- Needed: 100,000 a year, for a toy villa that ships flat and is built by children without glue, indoors.
- The wall closes the end of the ground floor where it runs on under a roof terrace, and helps to carry the terrace floor. It should let light in.
- Datum: middle of the wall's foot, on top of the base plate; y across, z up.
- Base plate: 2 mm thick, resting on the table; slots 9.7 x 1.9 mm at y ±18 mm.
- Front and rear walls: 2 mm thick, inner faces at y ±31 mm; each has slots 9.7 mm high x 1.9 mm wide at z 14 and 39 mm.
- Terrace floor: a plain underside at z 53 mm.
- Load: up to 10 N down, from a flat hand on the terrace.

This is a plain rectangle, 62 x 53 mm, die-cut from 2 mm foam board. The board is 0.1 mm thicker than the slots are wide, and the foam's spring-back holds the joint.

Two tabs on each upright edge tie the front and rear walls together. They are 10 mm wide and 4.5 mm long, so they stand 2.5 mm out of the walls and are easy to find and push back. The two feet are 2 mm long and end flush under the base, which must lie flat.

The top edge has no tabs, because the terrace floor only rests on it. A window of four panes, each 7 x 10.5 mm, lets light through. At the panes the section is (62 - 14) x 2 = 96 mm², so 10 N gives 0.10 MPa, well under the roughly 0.3 MPa that crushes the core.

The part in CadQuery (millimetres):

```python
"""Annex wall."""

import cadquery as cq

T = 2
TAB = 10
FLUSH = T
PROUD = T + 2.5
LEAD_R, FLUSH_R, EDGE_R = 1.5, 0.5, 1  # corners of tabs; of flush tabs; of panes
HOUSE_D = 66
MID = HOUSE_D / 2
STOREY = 53
ANNEX_TABS = (14, STOREY - 14)
END_FEET = (-18, 18)
TALL_PANE, TALL_PITCH = (7, 10.5), (11, 15.5)
LOW_WINDOW = 30.5

half = MID - T

# Each bar runs through the wall and stands out as a tab at both ends
side_tabs = (
    cq.Workplane("YZ")
    .pushPoints([(0, z) for z in ANNEX_TABS])
    .rect(2 * (half + PROUD), TAB)
    .extrude(T)
    .edges("|X")
    .fillet(LEAD_R)
)

feet = (
    cq.Workplane("YZ")
    .pushPoints([(y, 0) for y in END_FEET])
    .rect(TAB, 2 * FLUSH)
    .extrude(T)
    .edges("|X")
    .fillet(FLUSH_R)
)

windows = (
    cq.Workplane("YZ", origin=(0, 0, LOW_WINDOW))
    .rarray(*TALL_PITCH, 2, 2)
    .rect(*TALL_PANE)
    .extrude(T)
    .edges("|X")
    .fillet(EDGE_R)
)

wall = (
    cq.Workplane("YZ", origin=(0, 0, STOREY / 2))
    .rect(2 * half, STOREY)
    .extrude(T)
    .union(side_tabs)
    .union(feet)
    .cut(windows)
)

result = wall
```
